The outer end of an excavator's track drive needs a cover that turns with the gear drum, keeps its oil in and limits the gears' end float. Positions are outboard from the drum's end face.

- Drum: 390 mm outside, recess 328 mm by 6 mm deep, an O-ring on a 337 mm circle, and twenty M16 bolts with 16 mm heads on a 362 mm circle.
- Planet carrier inside: 276 mm across, reaching 7 mm.
- Thrust plate: 110 mm in diameter, 6 mm thick, running face at 7.5 mm, on shims of about 1.5 mm.
- Oil: drained and refilled on the machine through G1/2 plugs.
- Nothing may pass 66 mm, the edge of the track shoes.
- Load: bolt clamping, light thrust from the gears, and knocks from stones.
- Mud and standing water, oil from -20 to 90 °C.
- 3,000 covers a year.

Stones and mud reach this face first, so it is a solid disc of ductile iron with no ribs to pack with dirt. It is sand cast, then turned and drilled.

The flange under the bolts is 10 mm thick, and the middle stands 16 mm further out. The bolt heads therefore end level with the face and do not stick out. The whole cover reaches 26 mm, far inside the 66 mm limit.

Inside, the floor lies 3.5 mm beyond the planet carrier. A 110 mm seat, 4.5 mm deep, takes the shims and half the thrust plate's thickness, with 11 mm of iron behind it. A 5 mm spigot with 0.06 mm of clearance a side centres the cover in the drum.

Two G1/2 threads lie opposite each other on a 250 mm circle. With one turned to the bottom, oil leaves there while air enters at the top. A little oil stays below the lower plug. The 15.5 mm wall gives their threads enough length.

CAD program (CadQuery, mm):

```python
"""Cover. The drum's end face lies at z = -454, and outboard is toward -z."""

import cadquery as cq

PILOT_FIT = 0.06
BREAK = 0.5  # chamfer on the cut edges that a hand or a seal meets
G12_D = 20.96
RING_END = -454
COVER_FLANGE = -464
COVER_END = -480
DRUM_R = 195
PILOT_R = 164
PILOT_H = 5
DRUM_CIRCLE_R = 181
DRUM_BOLTS = 20
COVER_FLOOR, OIL_PLUG_R, THRUST_R, THRUST_T = -464.5, 125, 55, 6
THRUST_SHIM = 1.5  # chosen from the measured stack, for an end float of 0.5 to 1 in the gear train


def section(*corners):
    """Half section to revolve about z. A corner is (r, z), (r, z, chamfer) or (r, z, -radius)."""
    points = [corner[:2] for corner in corners]
    half = cq.Sketch().polygon(points + points[:1])
    for r, z, *size in corners:
        if size:
            half.reset().vertices(cq.selectors.NearestToPointSelector((r, z, 0)))
            if size[0] > 0:
                half.chamfer(size[0])
            else:
                half.fillet(-size[0])
    return half.reset()


THRUST_Z = COVER_FLOOR - THRUST_T / 2
SHIM_Z = THRUST_Z - THRUST_SHIM
COVER_SECTION = [
    (0, SHIM_Z),
    (THRUST_R, SHIM_Z),
    (THRUST_R, COVER_FLOOR),
    (PILOT_R - 16, COVER_FLOOR),
    (PILOT_R - 10, RING_END + PILOT_H),
    (PILOT_R - PILOT_FIT, RING_END + PILOT_H, 1),
    (PILOT_R - PILOT_FIT, RING_END),
    (DRUM_R, RING_END, BREAK),
    (DRUM_R, COVER_FLANGE, 1),
    (PILOT_R + 2, COVER_FLANGE, -2),
    (PILOT_R, COVER_END, 1),
    (0, COVER_END),
]  # the bolts' heads end level with its face

drum_holes = (
    cq.Workplane("XY", origin=(0, 0, COVER_FLANGE))
    .polarArray(DRUM_CIRCLE_R, 0, 360, DRUM_BOLTS)
    .circle(17.5 / 2)
    .extrude(RING_END - COVER_FLANGE)
)
oil_plugs = (
    cq.Workplane("XY", origin=(0, 0, COVER_END))
    .polarArray(OIL_PLUG_R, 90, 360, 2)
    .circle(G12_D / 2)
    .extrude(COVER_FLOOR - COVER_END + 4)
)

cover = (
    cq.Workplane("XZ")
    .placeSketch(section(*COVER_SECTION))
    .revolve(360, (0, 0, 0), (0, 1, 0))
    .cut(drum_holes)
    .cut(oil_plugs)
)

result = cover
```
